- Carries the diamond segments of a 200 mm cup wheel that thins silicon wafers, and brings water to them.
- Heights count downward from the flat face of the wheel mount, 204 mm across. Its spigot is 139.97 mm thick and 12 mm long; six 6 mm water holes open in its side at 5.5 mm. Six M6 threads lie on a 170 mm circle.
- 36 bought segments, 3 mm wide and 7 mm high, 0.7 g each, form a ring of 200 mm outside diameter. Their cutting face lies at 25 mm, and 5 mm of their height is to wear away.
- Nothing else may touch the wafer before those 5 mm are used up.
- 7000 rpm; 300 N upward on the segments; up to 8.8 N·m; up to 5 L/min of water, with slurry outside.
- It is changed by hand, from below, through a side door.
- 50 a year with new machines.

A fitter holds the wheel up with one hand while he screws it on, so I make it of aluminium, a third of steel's weight. At the rim, 75 m/s gives 2700 × 75² = 15 MPa, far below what 6061-T6 bears, even tripled at a hole.

It is turned from tube, 204 mm outside, and ends at 20 mm, which leaves 5 mm of segment standing out. The other 2 mm sit glued in a groove. Its outer wall takes each segment's pull of 0.0007 kg × (733 rad/s)² × 0.0985 m = 37 N; the glue keeps it from tipping.

The bore is ground to the spigot. A groove in it, 6 mm wide and deep, collects the water at any angle. Twelve 2.5 mm holes lead it down to a sloping underside, along which it is flung to the teeth.

The screw heads are sunk 4 mm above the lower face. The aluminium stays bare, and the finished body is balanced.

CAD program (FreeCAD, mm):

```python
"""Wheel body. A groove in its bore catches the water; twelve holes let it out on the slope to the teeth.

z runs up from the segments' cutting face; the flat face of the wheel mount lies at z = 25.
"""

import math

import FreeCAD as App
import Part
from FreeCAD import Vector

Z = Vector(0, 0, 1)


def polar(r, angle, z=0):
    return Vector(r * math.cos(math.radians(angle)), r * math.sin(math.radians(angle)), z)


def circle_of(count, d, z, start=0):
    return [polar(d / 2, start + k * 360 / count, z) for k in range(count)]


CLEARANCE = {3: 3.4, 4: 4.5, 5: 5.5, 6: 6.6, 8: 9, 10: 11, 16: 17.5}
CAP_HEAD = {3: (5.5, 2.5, 6.5), 4: (7, 3, 8), 5: (8.5, 4, 10), 6: (10, 5, 11), 8: (13, 6, 15), 10: (16, 8, 18), 16: (24, 14, 26)}  # head, key, counterbore
WHEEL_D = 200
TOOTH_W = 3
TOOTH_H = 5
TOOTH_ROOT = 2
MOUNT_D = 204
MOUNT_Z = (25, 45)
SPIGOT_D = 140
SPIGOT_Z = 13
WATER_Z = 19.5
WATER_WAY_D = 6
SPRAY_D = 2.5
SPRAY_COUNT = 12
SPRAY_CIRCLE = 148
WHEEL_SCREWS = circle_of(6, 170, MOUNT_Z[0], 30)
SCREW_D = 6
SCREW_GRIP = 10


def turned(profile):
    """Revolves a profile of (radius, z) about z."""
    points = [Vector(r, 0, z) for r, z in profile]
    face = Part.Face(Part.makePolygon(points + points[:1]))
    return face.revolve(Vector(0, 0, 0), Z, 360)


def sleeve(bore, d, zs):
    return turned([(bore / 2, zs[0]), (d / 2, zs[0]), (d / 2, zs[1]), (bore / 2, zs[1])])


def rods(points, way, d, length):
    return [Part.makeCylinder(d / 2, length, p, way) for p in points]


def clear(points, d, grip, sunk=0):
    """Clearance holes, with counterbores if the heads are sunk."""
    holes = rods(points, -Z, CLEARANCE[d], grip)
    if sunk:
        holes += rods([p - Z * grip for p in points], -Z, CAP_HEAD[d][2], sunk)
    return holes


bore, rim, top = SPIGOT_D / 2, MOUNT_D / 2, MOUNT_Z[0]
wheel = turned([(bore + 0.6, top), (bore, top - 0.6), (bore, SPIGOT_Z), (WHEEL_D / 2 - 12, TOOTH_H), (rim - 0.5, TOOTH_H), (rim, TOOTH_H + 0.5), (rim, top - 0.5), (rim - 0.5, top)])
wheel = wheel.cut(sleeve(WHEEL_D - 2 * TOOTH_W - 0.2, WHEEL_D + 0.2, (TOOTH_H, TOOTH_H + TOOTH_ROOT)))
wheel = wheel.cut(Part.makeCylinder((SPIGOT_D + 12) / 2, WATER_WAY_D, Vector(0, 0, WATER_Z - WATER_WAY_D / 2)))
wheel = wheel.cut(rods(circle_of(SPRAY_COUNT, SPRAY_CIRCLE, TOOTH_H, 180 / SPRAY_COUNT), Z, SPRAY_D, WATER_Z - TOOTH_H))
wheel = wheel.cut(clear(WHEEL_SCREWS, SCREW_D, SCREW_GRIP, sunk=top - SCREW_GRIP - TOOTH_H))

result = wheel
Part.show(result)
```
